Three identical springs, stacked, lie in a pocket of a corkscrew's handle and hold both its knife and its worm in place. The pocket is 45.4 mm long along the stack and narrows from 5 to 4.7 mm; the stack's ends are held down by the knife's tang and by a seat in the handle, while the worm's heel, 21 mm behind the tang, bows the middle up by 1.15 mm and should feel about 80 N, of which 42 N reaches the tang. When both parts turn over their corners at once the bow grows to about 2.1 mm. Water gets in, and 600,000 springs are needed a year.

For a given bow the stress falls with the square of the span, so each leaf uses nearly the whole pocket: 45 mm long, and 4.5 mm wide to stay free between the narrowing walls.

At 0.8 mm thick its section modulus is 4.5 × 0.8² / 6 = 0.48 mm³. The bending moment is 42 × 21 = 880 N·mm, shared by three leaves, which gives about 610 MPa at rest. At a bow of 2.1 mm this rises in proportion to about 1130 MPa.

That calls for hard-rolled 301 stainless strip, which yields at about 1350 MPa after stress relief and does not rust in the pocket. The leaf is a plain flat strip blanked along the grain, the cheapest form at this number, with corners rounded to 0.4 mm. It has no holes to raise the stress, since the pocket traps it.

The model, in CadQuery:

```python
"""Leaf spring."""

import cadquery as cq

LEAF_LENGTH = 45
LEAF_W = 4.5
LEAF_T = 0.8

result = (
    cq.Workplane("XY")
    .box(LEAF_LENGTH, LEAF_W, LEAF_T, centered=(False, True, False))
    .translate((0, 0, -LEAF_T))
    .edges("|Z")
    .fillet(0.4)
)
```
